A sliding computer hood is locked by this part, which a thumb frees with at most 20 N. Take the thumb button's centre as datum, y rearward, z up from the seat: the hood offers two M3 threads at y 36 and 44 with faces at z 0, and the button has a 23 mm flange; ahead lies a fixed panel with its underside at z 0.5 and its rear edge at y −25, from which a barb 8 mm wide leans down and forward to z −1.2, its tip at y −28.5. The part must stop the hood from sliding rearward, let go when pressed, and catch by itself when the hood is pushed 8 mm forward; 100,000 a year.

One leaf does the work of spring, hook and button carrier. It is blanked from 0.6 mm hard stainless strip (301), 18 mm wide, and widened to 24 mm under the button's flange.

It rises gently from its root at y 32 to lie against the panel, and the barb stands in a 9.5 mm wide window. As the barb leans forward, a pull on the hood draws the strip up, not off.

To let go, the window's front edge must drop 1.7 mm, 61 mm from the root. With the thumb 32 mm from the root that takes about 4 N, plus preload, and adds some 125 MPa at the root. A 1 mm strip would take 4.6 times as much, 19 N before preload.

The front 2.5 mm turns down by 30°, so that the nose dives under panel and barb on closing. The bends have a 2.4 mm inside radius, four thicknesses, as hard strip cracks in tight bends.

The model, in CadQuery:

```python
"""Latch strip. Leaf under the hood, about the button's middle. Its nose dives under the front panel, whose barb then stands in its window"""

from math import atan2, cos, degrees, radians, sin
import cadquery as cq

T = 1
TOP = 53.4
M3_HOLE = 3.2
RECESS = 1
PANEL_TOP, PANEL_END = TOP - RECESS - T, 37
BUTTON = (-58, 62)
LATCH_T = 0.6
LATCH_Z = PANEL_TOP - 1.5
LATCH_NUTS = (98, 106)
LATCH_KNEE, LATCH_ROOT, LATCH_NOSE, NOSE_ANGLE = 31.5, LATCH_NUTS[0] - 4, 2.5, 30
LATCH_TILT = degrees(atan2(PANEL_TOP - T - LATCH_Z, LATCH_ROOT - LATCH_KNEE))
BARB_Y = 35.7
BARB_W = 8


def fold(path, t, r):
    """Section of sheet that is bent along a middle line, with an inside radius of r."""
    ways = [(b - a).normalized() for a, b in zip(path, path[1:])]
    faces, bends = {1: [], -1: []}, []
    for point, a, b in zip(path, ways[:1] + ways, ways + ways[-1:]):
        for s, corners in faces.items():
            corner = point + (a + b).cross(cq.Vector(0, 0, s)) * (t / 2 / (1 + a.dot(b)))
            corners.append((corner.x, corner.y))
            if a is not b:
                bends.append((corner, r + t if s * a.cross(b).z > 0 else r))
    points = faces[1] + faces[-1][::-1]
    section = cq.Sketch().polygon(points + points[:1])
    for corner, radius in bends:
        nearest = cq.selectors.NearestToPointSelector((corner.x, corner.y, 0))
        section = section.reset().vertices(nearest).fillet(radius)
    return section.reset()


def latch_plan():
    """The strip in the flat."""
    half = [
        (9, LATCH_KNEE - LATCH_NOSE - BUTTON[1]),
        (9, -14),
        (12, -10),
        (12, 10),
        (9, 14),
        (9, LATCH_NUTS[1] + 4 - BUTTON[1]),
    ]
    window_start, window_end = BARB_Y - 2.4 - BUTTON[1], PANEL_END + 1 - BUTTON[1]
    window = (
        cq.Workplane("XY", origin=(0, (window_start + window_end) / 2, 0))
        .rect(BARB_W + 1.5, window_end - window_start)
        .extrude(3, both=True)
        .edges("|Z")
        .fillet(0.5)
    )
    holes = (
        cq.Workplane("XY")
        .pushPoints([(0, y - BUTTON[1]) for y in LATCH_NUTS])
        .circle(M3_HOLE / 2)
        .extrude(3, both=True)
    )
    return (
        cq.Workplane("XY")
        .polyline(half + [(-x, y) for x, y in half[::-1]])
        .close()
        .extrude(2, both=True)
        .edges("|Z")
        .fillet(1)
        .cut(window)
        .cut(holes)
    )


root, r = cq.Vector(LATCH_ROOT - BUTTON[1], -LATCH_T / 2, 0), 4 * LATCH_T
tilt, dive = radians(LATCH_TILT), radians(NOSE_ANGLE - LATCH_TILT)
knee = root + cq.Vector(-cos(tilt), sin(tilt), 0) * (LATCH_ROOT - LATCH_KNEE)
tip = knee + cq.Vector(-cos(dive), -sin(dive), 0) * LATCH_NOSE

strip = (
    cq.Workplane("YZ", origin=(-15, 0, 0))
    .placeSketch(fold([root + cq.Vector(20, 0, 0), root, knee, tip], LATCH_T, r))
    .extrude(30)
    .intersect(latch_plan())
)

result = strip
```
